Underwater cameras and lamps on a crawling robot must be aimed on site and then stay put. Each needs a mount between its housing and a steel shelf.

- Datum: the shelf's top face, midway between its two M6 threads, which are 44 apart across the line of sight.
- The housing has a flat boss on each side, 86 over both, each with an M6 thread 12 deep on a common cross axis.
- The housing has a radius of up to 41 near that axis. The lamp widens to a radius of 60 from 30 mm forward of it, and that rim must clear the shelf when the lamp is level.
- It tilts about the cross axis and is locked with a hand tool.
- The heaviest unit weighs 2 kg. Allow for jolts of 5 g.
- It sits under water, often scraped, so paint won't last.
- 160 a year.

Scraping rules out a painted part, so this is 304 stainless, left bare. A strip 3 thick and 30 wide is laser-cut and bent into a U with two bends of 4 mm inside radius. At 160 a year that needs no tooling.

The legs stand 86 apart inside, to meet the bosses. Their M6 holes are 62 above the shelf, which lifts the lamp's 60 mm rim 2 mm clear and leaves 18 between the housing and the base for the two screw heads. Tipped down by a few degrees, the lamp would touch a shelf that reaches under its rim. The leg ends are rounded about the holes, so the bracket keeps its shape close to the housing. Tightening the side screws clamps the tilt by friction.

A 5 g jolt sideways is 100 N at 62 mm. Shared by two legs of 45 mm³ section modulus, that is about 69 MPa.

The part in CadQuery (millimetres):

```python
"""Lamp bracket."""

import cadquery as cq

SIDES = (-1, 1)  # right, left
THIN = 3
CLEAR = {4: 4.5, 6: 6.6, 8: 9, 10: 11, 12: 13.5, 20: 22}  # clearance holes
BRACKET_H = 62
BRACKET_W = 30
LAMP_BODY = 86


def make_lamp_bracket():
    y = LAMP_BODY / 2 + THIN
    r = THIN + 1
    inside = (
        cq.Workplane("XY", origin=(0, 0, THIN))
        .box(BRACKET_W, LAMP_BODY, BRACKET_H + BRACKET_W, centered=(True, True, False))
        .edges("|X and <Z")
        .fillet(r)
    )
    ear_ends = cq.Workplane("XZ", origin=(0, 0, BRACKET_H)).circle(BRACKET_W / 2).extrude(y, both=True)
    ear_holes = cq.Workplane("XZ", origin=(0, 0, BRACKET_H)).circle(CLEAR[6] / 2).extrude(y + 1, both=True)
    base_holes = cq.Workplane("XY").pushPoints([(0, s * 22) for s in SIDES]).circle(CLEAR[6] / 2).extrude(THIN)
    return (
        cq.Workplane("XY")
        .box(BRACKET_W, 2 * y, BRACKET_H, centered=(True, True, False))
        .edges("|X and <Z")
        .fillet(r + THIN)
        .union(ear_ends)
        .cut(inside)
        .cut(ear_holes)
        .cut(base_holes)
    )


result = make_lamp_bracket()
```
